On one side of a robot finger's last link, a side plate takes the joint's torque, 2.3 N m at peak, and carries it to the fingertip, which presses with 27 N at 85.5 from the joint's axis. The drive ends in a 14.05 square with corners of 2.3; it stands 1.2 over its rim, 1.1 of that past the plate's inner face, and has an M2.5 screw in its middle. Two crosspieces, 24.5 wide and 5 thick, are centred 35 and 65 from the axis; they reach 0.5 past the plate's inner face and have M2 threads 9.7 either side of the centre line. The joint bends 120 degrees toward the palm and 30 away. In the plate's own plane lies the previous link's pad, 24.5 wide with 5 mm corners, whose edge is 10.5 from the axis. The finger may be 33 wide over its side plates, which leaves 2 here. Ninety are needed a year.

Since the plate shares its plane with the previous link's pad, its outline follows from the bend. Round the axis it is a lobe of radius 10, which clears the pad's edge by 0.5. On the palm side a notch takes the pad's corner as the finger closes.

I mill it from 2 mm 6061-T6. At the notch at least 10.3 mm of width remains. If this plate carried everything, the stress there would be 27 x 69.5 / (2 x 10.3² / 6) = 53 MPa, well within the alloy.

The square is pressed into a pocket 14.00 wide and 1.1 deep, so torque reverses without play, and the screw clamps the 0.9 floor. Pocket corners of 2.2 leave 1 mm of wall to the lobe's edge.

A groove and an open step at the end, both 0.5 deep, keep the crosspieces square and take part of the shear off the four countersunk M2 screws. A window of 25 x 12.4 between them saves 1.6 g.

CAD program (CadQuery, mm):

```python
"""End drive cheek."""

from math import acos, atan2, cos, hypot, sin
import cadquery as cq

M2, M25 = 2, 2.5
CLEAR = {M2: 2.2, M25: 2.7}
SINK = {M2: 4.5}
PLAY = 0.1  # of a crosspiece in its groove
HOUSING = 0.5  # depth of the grooves and rebates that seat a plate on its neighbour
WIDTH = 24.5
REBATE_Z = 14.5
PAD_Z = 16.5
PLATE = PAD_Z - REBATE_Z  # the cheek lies flush with the pad
SQUARE = 14
SQUARE_R = 2.2
POCKET_H = 1.1
LOBE_R = 10
NOTCH, NOTCH_R = (16, -1.9), 5  # the cheek's notch takes the pad's corner at a bend of 135 degrees
HEEL_X = 0.5  # where the cheek's straight back turns toward the lobe
END_L, CROSS_X, CROSS_T, CROSS_SCREW_Y = 67.5, 35, 5, 9.7
CHEEK_WINDOW, CHEEK_WINDOW_X, WINDOW_R = (25, 12.4), 50.5, 3.5
END_HOLES = [(x, s * CROSS_SCREW_Y) for x in (CROSS_X, END_L - CROSS_T / 2) for s in (1, -1)]


def tangent(point, way):
    """Where a line from point touches the lobe; way is 1 counter-clockwise from the point, -1 clockwise."""
    angle = atan2(point[1], point[0]) + way * acos(LOBE_R / hypot(*point))
    return LOBE_R * cos(angle), LOBE_R * sin(angle)


def rounded_block(length, width, height, radius):
    """A block on the XY plane with rounded upright edges."""
    return cq.Workplane("XY").box(length, width, height, centered=(True, True, False)).edges("|Z").fillet(radius)


def notched_plate(length):
    half = WIDTH / 2
    heel = (HEEL_X, -half)
    start = tangent(heel, -1)
    return (
        cq.Workplane("XY")
        .moveTo(*start)
        .lineTo(*heel)
        .lineTo(length, -half)
        .lineTo(length, half)
        .lineTo(NOTCH[0] - NOTCH[1] + half, half)
        .lineTo(*NOTCH)
        .lineTo(*tangent(NOTCH, 1))
        .threePointArc((-LOBE_R, 0), start)
        .close()
        .extrude(PLATE)
        .edges(cq.selectors.NearestToPointSelector((*NOTCH, PLATE / 2)))
        .fillet(NOTCH_R)
        .edges(cq.selectors.NearestToPointSelector((*heel, PLATE / 2)))
        .fillet(NOTCH_R)
    )


END_HOUSINGS = [(CROSS_X - (CROSS_T + PLAY) / 2, CROSS_X + (CROSS_T + PLAY) / 2), (END_L - CROSS_T, END_L)]

plate = notched_plate(END_L).cut(rounded_block(*CHEEK_WINDOW, PLATE, WINDOW_R).translate((CHEEK_WINDOW_X, 0, 0)))

for x0, x1 in END_HOUSINGS:
    groove = cq.Workplane("XY").box(x1 - x0, 2 * WIDTH, HOUSING, centered=(False, True, False))
    plate = plate.cut(groove.translate((x0, 0, 0)))

plate = (
    plate.faces(">Z")
    .workplane(origin=(0, 0, PLATE))
    .pushPoints(END_HOLES)
    .cskHole(CLEAR[M2], SINK[M2], 90)
    .pushPoints([(0, 0)])
    .hole(CLEAR[M25])
)

horn_pocket = rounded_block(SQUARE, SQUARE, POCKET_H, SQUARE_R)
result = plate.cut(horn_pocket)
```
